The gantry's welded frame stands on six levelling feet with M16 stems. Four feet sit under the open lower ends of upright 60 × 60 × 4 steel tubes. Two sit under horizontal tubes of the same size, whose lower wall has an 18 mm hole for the stem. We need the piece that joins foot to tube, with the stem on the tube's axis.

When the carriage stops hard, two feet can carry the whole machine: allow 2 kN on each. The foot must screw up and down for levelling and be locked from below. At the uprights, a cabinet's edge passes 40 mm from the tube's axis. Two more horizontal 60 × 60 tubes butt against each upright's inner sides, their undersides flush with its lower end. The room is dry. 360 a year.

An open tube has nothing to screw into, and a 4 mm wall would hold only two turns of M16. So I close the tube's end with a plate that carries the thread.

It is S235, which welds to the frame and is coated with it. The thickness is 20 mm: ten turns of the 2 mm pitch, 1.25 times the stem's diameter. That length also steadies the stem when the frame rocks.

At 72 mm square it stands 6 mm out all round an upright tube. On the two outer sides that is a ledge for the fillet weld. On the two inner sides the plate lies under the horizontal tubes, so there its edge is welded to their undersides, and the ledge stays free of weld for them to sit on. It reaches 36 from the axis, 4 clear of the cabinet's edge. Corners have an 8 mm radius. The outline is laser-cut and the M16 hole tapped through the middle, so either face can go up and one plate suits all six places.

CAD program (build123d, mm):

```python
"""Foot plate."""

from functools import cache
from build123d import *

X, Y, Z = Vector(1, 0, 0), Vector(0, 1, 0), Vector(0, 0, 1)
FOOT_PLATE, FOOT_PLATE_T = 72, 20


def at(x=0, y=0, z=0, up=Z, along=None):
    """A place whose z points up and whose x points along."""
    return Location(Plane((x, y, z), x_dir=along or (Y if abs(up.X) > 0.9 else X), z_dir=up))


def drill(d, depth, points, up=Z):
    """Holes that enter a face which looks up. One of a thread's major diameter is tapped."""
    with Locations(*[at(*p, up=up) for p in points]):
        Hole(d / 2, depth)


def rounded(w, h, r, x=0, y=0):
    with BuildSketch() as face, Locations((x, y)):
        RectangleRounded(w, h, r)
    return face.sketch


def slab(sketch, start, end, plane=Plane.XY, mode=Mode.ADD):
    """The sketch laid on the plane and extruded between two heights above it."""
    extrude(plane.offset(start) * sketch, end - start, dir=plane.z_dir, mode=mode)


@cache
def make_foot_plate():
    with BuildPart() as plate:
        slab(rounded(FOOT_PLATE, FOOT_PLATE, 8), 0, FOOT_PLATE_T)
        drill(16, FOOT_PLATE_T, [(0, 0, FOOT_PLATE_T)])
    return plate.part


result = make_foot_plate()
```
